- Joins a piston to a pusher star on one axis. Datum: the piston's front face, on which the rod's shoulder rests.
- Piston (brass): M4 × 0.5 thread, 6.2 mm deep behind the datum.
- Star: socket 5 × 4 mm, 2.5 deep, floor 54.6 mm ahead of the datum. An M2.5 countersunk screw from the front reaches 6.5 mm into the rod. The star must not turn.
- On the way it runs through two 5 mm bores, each with a greased 5 × 1.5 O-ring. It slides 5 mm in one and up to 12.9 mm in the other, and is pushed through both seals at assembly, with its flats filled by a thimble.
- Push 332 N, pull 46 N, for a million cycles.
- 200 a year.

Two rubber seals ride on this rod for its whole life, so its surface comes first. It is turned from bright 303 stainless bar, which will not rust under the grease, and the seal track is ground. At 4.95 mm it has 0.05 mm of play in the bores.

The push goes through the shoulder and not the thread. The ring between 4 and 4.95 mm is 6.7 mm², so 332 N makes 50 MPa, which brass carries. A 3.2 mm relief lets the thread screw home to that shoulder. Beyond its tightening it carries only the 46 N pull, about 6 MPa.

At the front, two flats 3.95 mm apart and 2.8 mm long sit in the socket and stop the star from turning. The rod's end face takes the push. With flats only as long as the socket is deep, 2.5 mm, the step behind them could land on the star first, so they run on toward the shoulder, which leaves 0.3 mm free at the step. The rod is 60 mm long. An M2.5 thread 7.5 mm deep holds the screw. The nose has a slim lead-in, 0.3 mm over 0.9 mm, to ease it into the seals. The flats cut through it and end in a sharp step that would nick the rubber, so at assembly the seals pass over a tapered thimble, whose two tongues fill the flats flush with the 4.95 mm shaft.

CAD program (build123d, mm):

```python
"""Ejector rod, with its nose up.

z = 0 is the end of the M4 thread; the shoulder, which rests on the brief's datum, lies at z = 5.4.
Names that end in _Z are stations along the gripper's axis, from its mounting face; the datum is at 12 there.
"""

from math import radians, tan
from build123d import *

LEAD_IN = 0.3
DRILL_POINT = 140
COARSE = {2: 0.4, 2.5: 0.45, 3: 0.5, 4: 0.7, 5: 0.8, 6: 1}  # ISO metric pitches
TAP_RUNOUT = 2  # pitches drilled beyond a blind thread
GROOVE_W = 2
FLOOR_Z = 2.5
EJECT_BOSS_H = 9.5
FACE_Z = 70
BLADE_Z = FACE_Z + 0.1
STAR_T = 6
STAR_Z = BLADE_Z - STAR_T
STAR_SCREW_D = 2.5
ROD_D, ROD_PLAY = 5, 0.05
ROD_THREAD = 4
ROD_THREAD_L = 5.4
ROD_RELIEF_D, ROD_RELIEF_W = 3.2, 1
ROD_FLATS, ROD_FLATS_L, ROD_TAP_DEPTH = 4, 2.5, 7.5  # the flats' length is that in the star's socket
ROD_FLATS_RUNOUT = 0.3  # flats cut beyond the socket, so that the end face takes the push and not their step
ROD_Z = FLOOR_Z + EJECT_BOSS_H - ROD_THREAD_L
ROD_L = STAR_Z + ROD_FLATS_L - ROD_Z
DOWN = (Align.CENTER, Align.CENTER, Align.MAX)


def point_length(d):
    return d / 2 / tan(radians(DRILL_POINT / 2))


def drilled_for(d, depth):
    """Depth of the core hole under a blind thread."""
    return depth + TAP_RUNOUT * COARSE[d]


def sink(d, depth):
    """A flat-bottomed hole down from each current location."""
    Cylinder(d / 2, depth, align=DOWN, mode=Mode.SUBTRACT)


def drill(d, depth):
    sink(d, depth)
    with Locations((0, 0, -depth)):
        Cone(0, d / 2, point_length(d), align=DOWN, mode=Mode.SUBTRACT)


def tap(d, depth, drilled=None):
    sink(d, depth)
    drill(d - COARSE[d], drilled or drilled_for(d, depth))


def half_section(points):
    """A section to revolve, from (diameter, z) points."""
    with BuildSketch(Plane.XZ) as section:
        Polygon(*[(d / 2, z) for d, z in points], align=None)
    return section.sketch


def groove(d0, d1, z, width=GROOVE_W):
    return half_section([(d0, z), (d1, z), (d1, z + width), (d0, z + width)])


C = LEAD_IN
ROD_SHAFT_D = ROD_D - ROD_PLAY
ROD_TAIL = [(ROD_THREAD - 2 * C, 0), (ROD_THREAD, C), (ROD_THREAD, ROD_THREAD_L), (ROD_SHAFT_D, ROD_THREAD_L)]
ROD_NOSE = [(ROD_SHAFT_D - 2 * C, ROD_L), (ROD_SHAFT_D, ROD_L - 3 * C)]  # long lead-in for the seals

with BuildPart() as rod:
    revolve(half_section([(0, 0)] + ROD_TAIL + ROD_NOSE[::-1] + [(0, ROD_L)]), Axis.Z)
    revolve(groove(ROD_RELIEF_D, ROD_D, ROD_THREAD_L - ROD_RELIEF_W, ROD_RELIEF_W), Axis.Z, mode=Mode.SUBTRACT)
    with Locations((0, 0, ROD_L)):
        tap(STAR_SCREW_D, ROD_TAP_DEPTH)
        with GridLocations(0, ROD_FLATS - ROD_PLAY + ROD_D, 1, 2):
            Box(ROD_D, ROD_D, ROD_FLATS_L + ROD_FLATS_RUNOUT, align=DOWN, mode=Mode.SUBTRACT)

result = rod.part
```
